The blade you are to design locks the bend of a prosthetic wrist. All radii r count from the joint's axis, and y runs across the hand from its middle.

A fork has two prongs, from y 5.9 to 11.9 on each side, rounded at r 13, with notches 1.6 wide cut down to r 10.6. The hand's yoke guides the blade in a 1.6 mm slot from r 11 outward, in its floor between the prongs, out to y 5.6 on each side, and in cheeks from y 12 to 17.5. Two fixed 2 mm pins cross it at r 15.4, at y 0 and -4.05. A spring, 3.3 across, sits between r 6.4 and the first pin and drives the blade inward.

To release, a cone on the axis moves 3.6 mm toward +y and must lift the blade 2.5. At rest it measures 5.8 across at y -5.4 and narrows by 1.39 per mm toward +y. A knob outside, beyond r 18, lifts it too.

The joint must hold 16 N m. Yearly need: 150.

The lock is a flat piece in a slot, so I laser cut it from 1.5 mm hard 301 strip. The rolled faces do the bearing and need no machining.

Wings 34 mm wide rest at r 11.4, which puts 1.6 mm of blade in each notch. At 16 N m they take 1,310 N at r 12.2, a mean pressure of 68 MPa. Each wing bridges 6.4 mm between its supports: 655 x 6.4 / 8 over 4.1 x 1.5² / 6 gives about 340 MPa, well inside hard strip.

The inner part is 11.6 wide and slides between the prongs. Its end has a ramp with the cone's slope, 0.69. A window 3.6 wide holds the spring on a tab. The window's end meets the middle pin at rest, and the tab meets it after 2.5 mm of lift. A 2.2 mm slot on the second pin keeps the blade from cocking. A tang, 3.6 wide, reaches r 25 for the knob.

The part in OpenSCAD (millimetres):

```openscad
// Lock blade. Drops into a notch of both prongs. The spring sits on a tab in its window; tab and window's end meet the stop pin. A ramp lies on the push rod's cone.
// Its arch slides between the prongs, right up to where the cone pushes it aside, and a slot on a second pin keeps it from cocking.

$fn = 96;

PIN_D = 2;
RUNNING = 0.03;
LOCK_LIFT = 2.5;
// the lock's lengths count from the wrist's axis
BLADE_T = 1.5;
BLADE_EDGE = 11.4;
BLADE_END = 25;
BLADE_STEPS = [[[0, BLADE_EDGE], 5.8], [[BLADE_EDGE, 15.5], 17], [[15.5, 17.8], 6.6], [[17.8, BLADE_END], 1.8]];  // arch, wings, neck and tang, with their half widths
// the guide pin and the prongs let it cock by 0.8 degrees, and both wings still lift 0.6 clear
BLADE_WINDOW = 3.6;
BLADE_GUIDE_Y = -4.05;
BLADE_PLAY = 0.1;
LOCK_SPRING_R = [6.4, 14.4];
LOCK_STOP_R = LOCK_SPRING_R[1] + PIN_D / 2;
PUSH_HEAD = [5.8, 0.5];
PUSH_TRAVEL = 3.6;
PUSH_SLOPE = LOCK_LIFT / PUSH_TRAVEL;
PRONG_Y = [5.9, 11.9];

function both(half) = [-half, half];

module panel(xs, ys, radius) {
    translate([xs[0] + radius, ys[0] + radius])
        offset(r = radius)
            square([xs[1] - xs[0] - 2 * radius, ys[1] - ys[0] - 2 * radius]);
}

// rounds outer corners, then inner ones
module fillet(radius) {
    offset(r = -radius) offset(delta = radius)
        offset(r = radius) offset(delta = -radius)
            children();
}

module slot(length, width) {
    hull()
        for (x = both(length / 2))
            translate([x, 0]) circle(d = width);
}

head_r = PUSH_HEAD[0] / 2 + RUNNING;
ramp_y = PUSH_HEAD[1] - PRONG_Y[0];
run = PUSH_TRAVEL + 0.3;
arch = BLADE_STEPS[0][1];
crown = head_r - PUSH_SLOPE * run;

steps = [for (step = BLADE_STEPS) for (r = step[0]) [r, step[1]]];
last = len(steps) - 1;

module outline() {
    polygon(concat(
        [for (i = [1 : last]) [steps[i][0], -steps[i][1]]],
        [for (i = [last : -1 : 1]) steps[i]],
        [
            [crown, arch],
            [crown, ramp_y + run],
            [head_r + PUSH_SLOPE * (arch + ramp_y), -arch]
        ]
    ));
}

module blade() {
    linear_extrude(height = BLADE_T)
        difference() {
            union() {
                difference() {
                    fillet(0.2) outline();
                    panel([LOCK_SPRING_R[0], LOCK_STOP_R + PIN_D / 2], both(BLADE_WINDOW / 2), 0.2);
                }
                panel([LOCK_SPRING_R[0] - 1, LOCK_SPRING_R[1] - LOCK_LIFT], both(BLADE_T / 2), 0.3);
            }
            translate([LOCK_STOP_R - LOCK_LIFT / 2, BLADE_GUIDE_Y])
                slot(LOCK_LIFT, PIN_D + 2 * BLADE_PLAY);
        }
}

blade();
```
